A yarn knife and its guard have to be held at the edge of a round work table. The table is 10 mm thick and has a flat on its edge, with two M4 threads at mid-thickness, 30 mm to each side of the centre. That centre is the datum. A removable plate lies higher up: its underside is 13 mm above the datum, and it overhangs the flat by 8 mm. Between table and plate lies a carrier, 8 mm thick, whose edge is flush with the flat and which has 0.25 mm of play each way. The guard and the knife, 18 mm wide and 4 mm thick together, rise past that plate's rim without touching it, and are held by two M3 screws 5 mm to each side of the centre. Cutting takes about 2 N, but the plate may knock against the knife when it is changed. We build five machines a year.

The block is a spacer first of all. The plate overhangs by 8 mm, so a thickness of 10 mm puts the guard 2 mm outside its rim. The block's top is 7.5 mm above the datum, which leaves 5.5 mm under the plate. Its back reaches 2.5 mm up the carrier's edge with no gap, and the carrier's play takes up small errors between the two.

It is 84 mm long, so almost 10 mm of metal remains beyond each M4 screw's hole. With those screws 60 mm apart, a knock on the knife can't twist it easily. The M3 threads go right through the 10 mm, which is plenty for holding thin plates and easy to tap.

Everything is a flat outline with four holes square to it, so it is laser-cut from 10 mm aluminium plate, drilled and tapped. The cutting load would allow plastic, but threads in aluminium stand repeated blade changes better. Indoors it needs no coating, and 2 mm corner radii spare fingers and yarn.

The part in CadQuery (millimetres):

```python
"""Knife block. Its back lies on the table's flat at z = 0, with the datum at the origin; y points up, and z away from the table."""

import cadquery as cq

CLEAR = {2: 2.4, 2.5: 2.9, 3: 3.4, 4: 4.5, 5: 5.5, 6: 6.6, 8: 9, 10: 11, 12: 13.5}
KNIFE_BLOCK = (84, 15, 10)
KNIFE_BLOCK_SCREWS = [(-30, 0), (30, 0)]
KNIFE_SCREWS = [(-5, 0), (5, 0)]

block = (
    cq.Workplane("XY")
    .box(*KNIFE_BLOCK, centered=(True, True, False))
    .edges("|Z")
    .fillet(2)
    .faces(">Z")
    .workplane(origin=(0, 0, KNIFE_BLOCK[2]))
    .pushPoints(KNIFE_BLOCK_SCREWS)
    .hole(CLEAR[4])
    .faces(">Z")
    .workplane(origin=(0, 0, KNIFE_BLOCK[2]))
    .pushPoints(KNIFE_SCREWS)
    .hole(3)
)

result = block
```
